Six of these, alternating with six of opposite polarity, make a generator's rotor; 24,000 are needed a year. Each sends its north pole outward to a stator of 45 mm bore radius. It slides lengthwise into a 29 mm long groove in a steel core: the floor is flat, 39.15 mm from the axis and 20.24 wide, and the side walls lean inward at 15 degrees. Allow 0.15 mm under it for a bedding film. The rotor turns at 750 rpm, at most 1,200, and should start easily, so the pull toward the stator's teeth must change gently. A loose magnet must not reach the stator.

The gap needs strong flux from little depth, so I use sintered NdFeB, grade N48SH, ground all over because it slides in a close groove. The tile is 29 long, 20 wide at its flat base and 5 thick in the middle. Its crown then runs at 39.15 + 0.15 + 5 = 44.3 mm, 0.7 from the stator.

The crown's radius is only 19.5, which thins the edges to about 2.6 mm. The flux then rises and falls gradually as a magnet passes a tooth.

The flanks lean at the groove's 15 degrees with 0.08 of play on each side. A loose tile can rise by 0.08 / tan 15° = 0.3 mm before it wedges, less than half the gap. At 1,200 rpm it pulls outward with about 12 N, only 0.02 MPa over its base. The long edges that meet the crown and the floor have 0.2 chamfers, since sintered magnet chips easily.

CAD program (CadQuery, mm):

```python
"""North magnet. x = 0 is its flat base, 39.3 mm from the rotor's axis, and +x points outward. Magnetised along +x, so that its crown is a north pole. A dot of ink on its end tells it from the south tile."""

import math
import cadquery as cq

STACK = 29
MAGNET_WIDE, MAGNET_THICK, MAGNET_CROWN, MAGNET_EDGE = 20, 5, 19.5, 0.2  # the crown thins the edges, against cogging
DOVETAIL = 15


def tan(degrees):
    return math.tan(math.radians(degrees))


def dovetail(wide):
    """So wide on the y axis, and narrowing toward +x to well beyond a magnet's crown."""
    high = 2 * MAGNET_THICK
    top = wide / 2 - high * tan(DOVETAIL)
    return cq.Workplane("XY").polyline([(0, -wide / 2), (high, -top), (high, top), (0, wide / 2)]).close()


flanks = dovetail(MAGNET_WIDE).extrude(STACK / 2, both=True)
crown = (
    cq.Workplane("XY")
    .center(MAGNET_THICK - MAGNET_CROWN, 0)
    .circle(MAGNET_CROWN)
    .extrude(STACK / 2, both=True)
)
magnet = (
    flanks.intersect(crown)
    .edges("|Z")
    .filter(lambda e: abs(e.Center().y) > 1)
    .chamfer(MAGNET_EDGE)
)

result = magnet
```
